- Rubs on a crane's upright pivot shaft, so that the arm stays where it is left. Two per crane, 600 a year.
- Datum: the shaft's surface, 58 mm in diameter, steel, turning slowly in grease.
- The pad moves in a radial bore of 18.5 that begins 2 from the shaft.
- Behind it lie six disc springs, 16 outside and 8.2 inside. Set, they are 6 long together and press with 970 N. They must stay centred.
- Next comes the end of a setting bolt, with an 8.2 hole 15 deep.
- Drag wanted: at least 3 N m per pad at a friction of 0.12, with pressure under 4 MPa.
- The shaft must not wear before the pad does.
- Pad and springs must come out through the bore once the bolt is removed.

Brass is softer than the steel shaft, so the cheap piece wears. C360 also turns cleanly from bar.

The head is 18.4 across, a sliding fit in its bore. A cutter mills the face to the shaft's 29 radius, so the whole face bears from the first day: 970 / 266 = 3.6 MPa. Drag is 970 × 0.12 × 0.029 = 3.4 N m. The head is 6 thick at the centre, which keeps 4 of it inside the guiding bore.

A stem of 8 by 18 does three jobs. It centres the springs, it slides in the bolt's hole, and it gives something to pull the pad out by. With the springs set, 12 of the stem is in the 15 deep hole, so it cannot touch bottom. Its end is chamfered to find the hole.

The model, in build123d:

```python
"""Brake pad."""

from build123d import *

EDGE = 1  # chamfer on machined edges
TRACK_D = 58
PAD_D, PAD_T, STEM_D, STEM_L = 18.4, 6, 8, 18  # the stem carries the springs, and the pad is drawn out by it
UP = (Align.CENTER, Align.CENTER, Align.MIN)
DOWN = (Align.CENTER, Align.CENTER, Align.MAX)


def rim(part, d, z):
    """The circular edges of diameter d at height z."""
    circles = part.edges().filter_by(GeomType.CIRCLE)
    return [e for e in circles if abs(e.radius - d / 2) + abs(e.arc_center.Z - z) < 0.001]


with BuildPart() as pad:
    with Locations((0, 0, PAD_T)):
        Cylinder(PAD_D / 2, 2 * PAD_T, align=DOWN)
        Cylinder(STEM_D / 2, STEM_L, align=UP)
    chamfer(rim(pad, STEM_D, PAD_T + STEM_L), EDGE)
    with Locations((0, 0, -TRACK_D / 2)):  # the face is hollowed to the shaft
        Cylinder(TRACK_D / 2, 2 * PAD_D, rotation=(0, 90, 0), mode=Mode.SUBTRACT)

result = pad.part
```
